This piston makes the wheel pressure in an electric car brake. Heights count from the cylinder's floor.

- Bore 32 mm; 150 bar; DOT 4. Lip seals at 26 and 34.5 mm, with a reservoir-fed groove at 30 mm.
- Front at 22 mm when home, travelling to the floor. At home, groove and chamber must connect; within 3 mm of travel they must part.
- A ball screw's knurled foot, 16 mm across and 6 mm long, is pressed in. It brings 12 kN and 8.5 N m.
- The turning nut, 27 mm across, reaches down to 34 mm and stops the piston at home. Its wider collar starts at 65.5 mm.
- Against turning, three greased shoes at 120 degrees slide in cylinder slots. Their pockets are 7.1 mm wide and 4.1 mm high, reach 19.5 mm from the axis, and lie centred at 63 mm when the piston is home.
- 300,000 a year.

The nut has to dip into the piston, so this becomes a cup: 31.9 mm outside, 28 mm bore, 43 mm long. It ends 0.5 mm below the nut's collar.

The wall is then 1.95 mm. At full stroke part of it stands below the lower seal with 150 bar outside, which gives 15 x 15.95 / 1.95 = 123 MPa of hoop compression. Aluminium 6061-T6 bears that. I turn it, mill the lugs and hard-anodise it for the seals.

The floor is 12 mm thick. The screw's foot sinks 6 mm into it and bottoms, so thrust passes by contact and not through the press fit.

Two 3 mm ducts rise from the front face and meet 1.6 mm radial holes, 6.8 mm behind the front. At home these open to the groove; after about 2.2 mm the seal covers them.

Three lugs, 7 mm wide and 4 mm high, fill the shoes at the open end. At a radius of about 18 mm each takes some 160 N, and 2 mm fillets ease their roots.

The model, in FreeCAD:

```python
"""Plunger. z runs from its front face to its open end; at home, z = 0 lies 22 mm above the cylinder's floor."""

import math
import FreeCAD as App
import Part
from FreeCAD import Vector

FEED_HOLE_D = 1.6
PLUNGER_D = 32
PLUNGER_L = 43
PLUNGER_FLOOR = 12
PLUNGER_BORE = 28
PLUNGER_PLAY = 0.1
PLUNGER_FEED = 6.8
PLUNGER_DUCT = (12, 7.5)
GUIDE_D = 39
GUIDE_W = 7
GUIDE_T = 4
GUIDE_ROOT = PLUNGER_D - PLUNGER_PLAY
FOOT_D = 16
FOOT_L = 6
FINE = 3


def drill(mouth, way, d, depth, point=118):
    """The room that a drill leaves."""
    tip = d / 2 / math.tan(math.radians(point / 2))
    shank = Part.makeCylinder(d / 2, depth, mouth, way)
    return shank.fuse(Part.makeCone(d / 2, 0, tip, mouth + way * depth, way))


def guide_lugs():
    base = Vector(0, 0, PLUNGER_L - GUIDE_T)
    lug = Part.makeBox(GUIDE_D / 2, GUIDE_W, GUIDE_T, base + Vector(GUIDE_D / 4, -GUIDE_W / 2, 0))
    lug = lug.common(Part.makeCylinder(GUIDE_D / 2, GUIDE_T, base))
    lugs = [lug.rotated(Vector(0, 0, 0), Vector(0, 0, 1), angle) for angle in (0, 120, 240)]
    guide = Part.makeCylinder(GUIDE_ROOT / 2, GUIDE_T, base).multiFuse(lugs).removeSplitter()
    corners = [
        e for e in guide.Edges
        if e.BoundBox.ZLength > GUIDE_T / 2
        and math.hypot(e.CenterOfMass.x, e.CenterOfMass.y) < GUIDE_ROOT / 2 + 0.1
    ]
    return guide.makeFillet(2, corners)


PLUNGER_DRILLINGS = [hole for s in (-1, 1) for hole in ((Vector(0, s * PLUNGER_DUCT[0], 0), Vector(0, 0, 1), FINE, PLUNGER_DUCT[1]),
                                                        (Vector(0, s * PLUNGER_D / 2, PLUNGER_FEED), Vector(0, -s, 0), FEED_HOLE_D, PLUNGER_D / 2 - PLUNGER_DUCT[0]))]

r = (PLUNGER_D - PLUNGER_PLAY) / 2
profile = Part.makePolygon([
    Vector(0, 0, 0),
    Vector(r - 1, 0, 0),
    Vector(r, 0, 2),
    Vector(r, 0, PLUNGER_L - GUIDE_T),
    Vector(0, 0, PLUNGER_L - GUIDE_T),
    Vector(0, 0, 0),
])
plunger = Part.Face(profile).revolve(Vector(0, 0, 0), Vector(0, 0, 1), 360)
plunger = plunger.fuse(guide_lugs()).removeSplitter()
plunger = plunger.cut(Part.makeCylinder(PLUNGER_BORE / 2, PLUNGER_L - PLUNGER_FLOOR, Vector(0, 0, PLUNGER_FLOOR)))
plunger = plunger.cut(Part.makeCylinder(FOOT_D / 2, PLUNGER_L - PLUNGER_FLOOR + FOOT_L, Vector(0, 0, PLUNGER_FLOOR - FOOT_L)))
for hole in PLUNGER_DRILLINGS:
    plunger = plunger.cut(drill(*hole))

result = plunger
Part.show(result)
```
